The video antenna of a racing quadcopter needs a holder at the tail. The aircraft flies 45 degrees nose down, and the antenna should then stand nearly upright.

Take as datum the point midway between the two rear posts, at the underside of the roof plate. The posts are 10.5 mm to each side, 5 mm across, stepped to 4.4 mm over their top 2.5 mm. The roof plate, 2 mm thick, is screwed down on them; its edge is a 4 mm round about each post, with a 13 mm hollow between. Propellers of 130 mm turn about axes 68.7 mm to each side and 43.2 mm behind.

The antenna's head is 14.6 mm across and must hold without glue. Its lead has a plug that passes a 3.8 mm hole. Crashes put 50 N on the rim, downward or along the antenna. Quantity: 300 a year.

I lean the cup back at 35 degrees above level; with the nose 45 degrees down, the antenna stands at 80. The rim's middle is 10.7 mm behind the posts and 3.5 mm above the datum, which keeps the cup nearly 3 mm from the propellers.

At this quantity it is a PETG print, solid, with the sleeves upright on the bed so that the plastic runs round the posts. The sleeves are 7 mm long with a 5.1 mm bore, and each ends in a collar that the roof plate nips on the post's step. A 5 mm bridge joins them, and a keel ties the cup to the bridge against knocks on the rim. The plate's edge gets 0.4 mm of room.

The cup is 17.6 mm across with a 14.8 mm bore. Three beads inside the rim, reamed to 14.5 mm, spring on the head and grip it. The floor is a cone that leads the plug to a 3.8 mm hole.

The part in CadQuery (millimetres):

```python
"""Antenna cup. The origin is midway between the rear posts at the underside of the sleeves, 7 mm below the datum; +Y points to the tail, +Z up."""

import math
import cadquery as cq

PAD_T = 4  # the lowest layer of the frame, from which its heights are counted
PLATE_T = 2
ARM_T = 5
STANDOFF_L = 25
BOTTOM_Z = PAD_T
ARM_Z = BOTTOM_Z + PLATE_T
MID_Z = ARM_Z + ARM_T
DECK_Z = MID_Z + PLATE_T
TOP_Z = DECK_Z + STANDOFF_L
POD_Z = TOP_Z + PLATE_T
REAR_POST = (10.5, 25.5)
LEAD_IN = 0.3  # at the mouths of the sleeves, and half of it at the cup's
LAND_R = 4  # the top plate's edge round each post
TOP_REAR_R = 13
STANDOFF_D = 5
SPIGOT_L = 2.5
EDGE_BREAK = 0.1
DRILL_ANGLE = 118
SLEEVE_BORE, COLLAR_BORE = 5.1, 4.5
COLLAR_NIP = 0.05  # the top plate beds the collar's cone this far onto the shoulder's edge, so that it can't rattle
SEAT_SLOPE = 1 / math.tan(math.radians(DRILL_ANGLE / 2))  # the cone is that of the drill's point
COLLAR_L = SPIGOT_L + COLLAR_NIP + SEAT_SLOPE * (SLEEVE_BORE - STANDOFF_D) / 2
REAR_SLEEVE_D, REAR_SLEEVE_L = 7.5, 7
BRIDGE_W, PLATE_GAP = 5, 0.4
CUP_TILT = 35
CUP_Y, CUP_Z = 36.2, POD_Z + 1.5  # the middle of the rim
CUP_D, CUP_L, CUP_WALL, CUP_EDGE_R = 17.6, 6, 1.4, 0.5
CUP_FLOOR_L, CUP_BACK_L, STEM_D, STEM_L, STEM_R = 1.5, 3, 7.6, 13, 2  # the cones inside and behind, and the stem
KEEL_W, KEEL_L, KEEL_ANGLE = 14, 8.2, 55
ANTENNA_D = 14.6  # the head of a 5.8 GHz lollipop antenna
GRIP_D, GRIP_L, GRIP_LEAD = ANTENNA_D - 0.1, 1.5, 0.8
COAX_D = 3.8  # passes a U.FL plug


def sleeve_bore(length):
    """The bore of a sleeve, down from its collar at z = 0, with a conical seat and a lead-in at its mouth."""
    r, collar_r = SLEEVE_BORE / 2, COLLAR_BORE / 2
    return (
        cq.Workplane("XZ")
        .polyline([(0, 0), (0, -length), (r + LEAD_IN, -length), (r, LEAD_IN - length), (r, -COLLAR_L),
                   (collar_r, SEAT_SLOPE * (r - collar_r) - COLLAR_L), (collar_r, 0)])
        .close()
        .revolve(360, (0, 0), (0, 1))
    )


tilt = math.radians(CUP_TILT)
rim_centre = (0, CUP_Y - REAR_POST[1], CUP_Z - TOP_Z + REAR_SLEEVE_L)
rim = cq.Plane(origin=rim_centre, xDir=(1, 0, 0), normal=(0, math.cos(tilt), math.sin(tilt)))
section = cq.Plane(origin=rim_centre, xDir=(1, 0, 0), normal=(0, -math.sin(tilt), math.cos(tilt)))
sleeves = [(REAR_POST[0], 0), (-REAR_POST[0], 0)]
r, bore, floor, neck = CUP_D / 2, CUP_D / 2 - CUP_WALL, CUP_L - CUP_WALL, CUP_L + CUP_BACK_L

# Keel from the bridge to the back of the cup
keel_end = KEEL_W / 2 - KEEL_L / math.tan(math.radians(KEEL_ANGLE))
keel = (
    cq.Workplane("XY", origin=(0, BRIDGE_W / 2, 0))
    .polyline([(-KEEL_W / 2, 0), (KEEL_W / 2, 0), (keel_end, KEEL_L), (-keel_end, KEEL_L)])
    .close()
    .extrude(REAR_SLEEVE_L)
    .cut(cq.Workplane(rim).workplane(offset=CUP_EDGE_R - CUP_L).rect(60, 60).extrude(30))
)

# Cup and stem
wall = (
    cq.Sketch()
    .polygon([(0, 0), (0, -STEM_L), (STEM_D / 2, -STEM_L), (STEM_D / 2, -neck), (r, -CUP_L), (r, 0), (0, 0)])
    .vertices(">>Y[1]")
    .fillet(STEM_R)
    .reset()
    .vertices(">X")
    .fillet(CUP_EDGE_R)
    .reset()
)
cup = cq.Workplane(section).placeSketch(wall).revolve(360, (0, 0), (0, 1)).union(keel)

# Bridge and sleeves
bridge = (
    cq.Workplane("XY")
    .rect(2 * REAR_POST[0], BRIDGE_W)
    .extrude(REAR_SLEEVE_L)
    .union(cq.Workplane("XY").pushPoints(sleeves).circle(REAR_SLEEVE_D / 2).extrude(REAR_SLEEVE_L))
)
cup = cup.union(bridge).cut(cq.Workplane("XY").rect(60, 60).extrude(-20))

# Room for the top plate's rear edge
reach = LAND_R + TOP_REAR_R
edge_y = math.sqrt(reach**2 - REAR_POST[0] ** 2)  # the middle of the concave edge
edge_r = TOP_REAR_R - PLATE_GAP
end_x, end_y = REAR_POST[0] * edge_r / reach, edge_y * (1 - edge_r / reach)
plate_room = (
    cq.Workplane("XY", origin=(0, 0, REAR_SLEEVE_L))
    .moveTo(-end_x, -10)
    .lineTo(end_x, -10)
    .lineTo(end_x, end_y)
    .threePointArc((0, edge_y - edge_r), (-end_x, end_y))
    .close()
    .extrude(PLATE_T)
)
cup = cup.cut(plate_room)

# Bore with three beads for the antenna's head, its lead-in and floor, and the way for the lead
grip = (
    cq.Workplane(rim)
    .transformed(rotate=(0, 0, 90))
    .polygon(3, 2 * GRIP_D)
    .extrude(-GRIP_L)
    .intersect(cq.Workplane(rim).circle(bore).extrude(-GRIP_L))
)
inner = GRIP_D / 2 - EDGE_BREAK
way = (
    cq.Workplane(section)
    .polyline([(0, 0), (0, -2 * STEM_L), (COAX_D / 2, -2 * STEM_L), (COAX_D / 2, -floor - CUP_FLOOR_L),
               (bore, -floor), (bore, -GRIP_L), (inner, -GRIP_L), (inner, -GRIP_LEAD), (bore + LEAD_IN / 2, 0)])
    .close()
    .revolve(360, (0, 0), (0, 1))
)
cup = cup.cut(grip).cut(way)

for x, y in sleeves:
    cup = cup.cut(sleeve_bore(REAR_SLEEVE_L).translate((x, y, REAR_SLEEVE_L)))

result = cup
```
